Thruster brackets are bolted under a deck, and both are HDPE, which creeps. I want the M5 bolts to stay tight at 3 N m for years under water. Design what goes round each bolt: eight per vehicle, 160 a year.

The bracket's flange is 10 mm thick with a 7.9 mm bore. The deck above it is 8 mm thick with an 8.1 mm bore. A washer of 5.3 mm bore and 15 mm outside lies on each face of the stack. The part should stay in the bracket when the thruster is taken off, and slip out of the deck. It also locates the bracket sideways: a knock of 50 N on the thruster is shared by two of them.

At 3 N m an M5 bolt pulls about 3 kN. On the plastic under a 15 mm washer that is 24 MPa, near HDPE's yield, so it would creep loose. A steel tube from washer to washer takes the load instead.

Stock 316 tube, 8 mm outside with a 1.2 mm wall, presses into the 7.9 mm bore, slides in the 8.1 mm one and clears the bolt. It only needs cutting and facing. Even if it took all 3 kN, its chamfered end of 18 mm² would see about 160 MPa, below yield.

Its length is 17.9 mm, 0.1 mm less than the stack, so the washers nip the plastic before they seat on steel. A 0.3 mm chamfer outside each end leads it into the bores.

CAD program (CadQuery, mm):

```python
"""Bracket sleeve."""

import cadquery as cq

DECK_T = 8
LIMITER_WALL, LIMITER_LEAD_IN = 1.2, 0.3  # the steel tubes that bolts are tightened on
BRACKET_FLANGE = (108, 42, 10)
BRACKET_SLEEVE_D = 8
BRACKET_NIP = 0.1  # clamps the plastic with 1.3 kN, 11 MPa under the washers
BRACKET_SLEEVE_L = BRACKET_FLANGE[2] + DECK_T - BRACKET_NIP
d = BRACKET_SLEEVE_D
length = BRACKET_SLEEVE_L

tube = (
    cq.Workplane("XY")
    .circle(d / 2)
    .extrude(length)
    .edges("%CIRCLE")
    .chamfer(LIMITER_LEAD_IN)
    .faces(">Z")
    .workplane(origin=(0, 0, length))
    .hole(d - 2 * LIMITER_WALL)
)

result = tube
```
